This piece holds the wound stator of a 750 W servo motor between two end castings, 80 mm square outside.

Measure from the front seam and axis; seen from behind, top is 90°. The rear seam is at 52 mm.
- End spigots: 74.95 across, 2 long.
- Steel stator: 75.1 across, 41 long, stopped at 8 mm, tight up to 115 °C. Its front coil end is 70.4 across.
- Stator key: 2 wide, at 15°, out to radius 38.45, from 18.5 to 38.5 mm.
- Four M4 through-screws: 82 circle, first at 59°.
- One 2 mm dowel, tight, 4 deep in each end: radius 40.5, 23°.
- Two M2 cap screws into the top: at 44 mm, 7.8 either side, reaching 2.6 deep.
- M6 mounting screws, heads 10 across, pass outside on a 90 circle at 45°.

Peak torque is 7.17 N m, and 68 W of heat must get out. 20,000 a year.

The section is constant apart from the bore steps and holes, so I extrude it in 6063-T6, which conducts heat well. The die gives the four corner flutes and the keyway, and leaves no draft to bore away.

Flute walls at 26.6 mm from the centre planes clear the M6 heads, which reach to 26.8. In the flute's 5.4 root the gap is down to 0.14 mm. The wall is 2.5 mm at the sides and 2.35 behind the flutes, before the relief groove.

The bore is 75 H6. From 20 to 115 °C aluminium outgrows steel by 11e-6 × 75 × 95 = 0.078 mm, so an interference of 0.08 to 0.1 just lasts. A shoulder 73 across stops the stator and clears the coil end; an undercut lets the stack seat square. If the fit slackens, the key takes 7.17 / 0.0375 = 191 N, about 14 MPa on its flank.

The M2 holes break into the bore through 3.3 mm of wall, so their threads need sealant.

The part in build123d (millimetres):

```python
"""Frame."""

import math
from build123d import *

WIDTH = 80
HALF = WIDTH / 2
FLUTE = 26.6  # from the centre planes to the walls of the corner flutes
FLUTE_R = 5.4  # clears the head of an ISO 4762 M6 mounting screw
LOBE_R = 2.5
FRAME_X = 9
HOUSING_X = 61
FRAME_L = HOUSING_X - FRAME_X
FRAME_BORE, FRAME_CHAMFER = 75, 0.4  # H6
FRAME_STOP_D, FRAME_RECESS_L = 73, 2.5  # shoulder that the stator stops on, behind the front spigot's recess
RELIEF, RELIEF_FLAT, RELIEF_L = 0.25, 0.4, 0.9  # undercut at the stator's shoulder
TIE_PCD, TIE_ANGLE = 82, 59  # body screws, M4
TIE_HOLE = 4.5
DOWEL_ANGLE = 23
DOWEL_TIGHT = 1.98
DOWEL_DEPTH = 4.5
STACK_X = 17
STATOR_KEY_W = 2
FRAME_KEYWAY_TO, KEYWAY_PLAY = 38.7, 0.15  # its groove comes with the frame's extrusion
FIRST_TOOTH = 15
CAP_SCREW_D = 2
POWER_SCREW_AT, POWER_SCREW_Y = 8, 7.8


def polar(radius, angle):
    return radius * math.cos(math.radians(angle)), radius * math.sin(math.radians(angle))


def four(diameter, angle):
    return [polar(diameter / 2, angle + 90 * k) for k in range(4)]


def outline(points, radius=0, plane=Plane.XY):
    with BuildSketch(plane) as sketch:
        clockwise = sum(a[0] * b[1] - a[1] * b[0] for a, b in zip(points, [*points[1:], points[0]])) < 0
        Polygon(*(points[::-1] if clockwise else points), align=None)
        if radius:
            fillet(sketch.vertices(), radius)
    return sketch.sketch


def half_section(points, radius=0):
    """A profile of (radius, z) to revolve."""
    return outline(points, radius, Plane.XZ)


def fluted(half, flute, root_r, lobe_r, z=0):
    """A square with a rounded notch in each corner."""
    with BuildSketch(Plane.XY.offset(z)) as sketch:
        Rectangle(2 * half, 2 * flute)
        Rectangle(2 * flute, 2 * half)
        fillet(sketch.vertices().sort_by_distance((0, 0, 0))[:4], root_r)
        fillet(sketch.vertices().sort_by_distance((0, 0, 0))[-8:], lobe_r)
    return sketch.sketch


TIES = four(TIE_PCD, TIE_ANGLE)
DOWEL = polar(TIE_PCD / 2 - 0.5, DOWEL_ANGLE)
POWER_SCREWS = [(end * POWER_SCREW_AT, side * POWER_SCREW_Y) for end in (-1, 1) for side in (-1, 1)]


def frame_keyway():
    with BuildSketch() as groove:
        RectangleRounded(FRAME_KEYWAY_TO, STATOR_KEY_W + KEYWAY_PLAY, 0.3, rotation=FIRST_TOOTH, align=(Align.MIN, Align.CENTER))
    return groove.sketch


bore, edge, stop, stop_z = FRAME_BORE / 2, FRAME_CHAMFER, FRAME_STOP_D / 2, STACK_X - FRAME_X
with BuildPart() as frame:
    extrude(fluted(HALF, FLUTE, FLUTE_R, LOBE_R), amount=FRAME_L)
    revolve(half_section([(0, 0), (bore + edge, 0), (bore, edge), (bore, FRAME_RECESS_L), (stop, FRAME_RECESS_L), (stop, stop_z), (bore + RELIEF, stop_z),
                          (bore + RELIEF, stop_z + RELIEF_FLAT), (bore, stop_z + RELIEF_L), (bore, FRAME_L - edge), (bore + edge, FRAME_L), (0, FRAME_L)]), mode=Mode.SUBTRACT)
    extrude(frame_keyway(), amount=FRAME_L, mode=Mode.SUBTRACT)
    with Locations(*TIES):
        Hole(TIE_HOLE / 2)
    with Locations((*DOWEL, 0), (*DOWEL, FRAME_L)):
        Cylinder(DOWEL_TIGHT / 2, 2 * DOWEL_DEPTH, mode=Mode.SUBTRACT)
    with Locations(*[Location((y, HALF, FRAME_L + x), (90, 0, 0)) for x, y in POWER_SCREWS if x < 0]):
        Cylinder(CAP_SCREW_D / 2, 12, mode=Mode.SUBTRACT)

result = frame.part
```
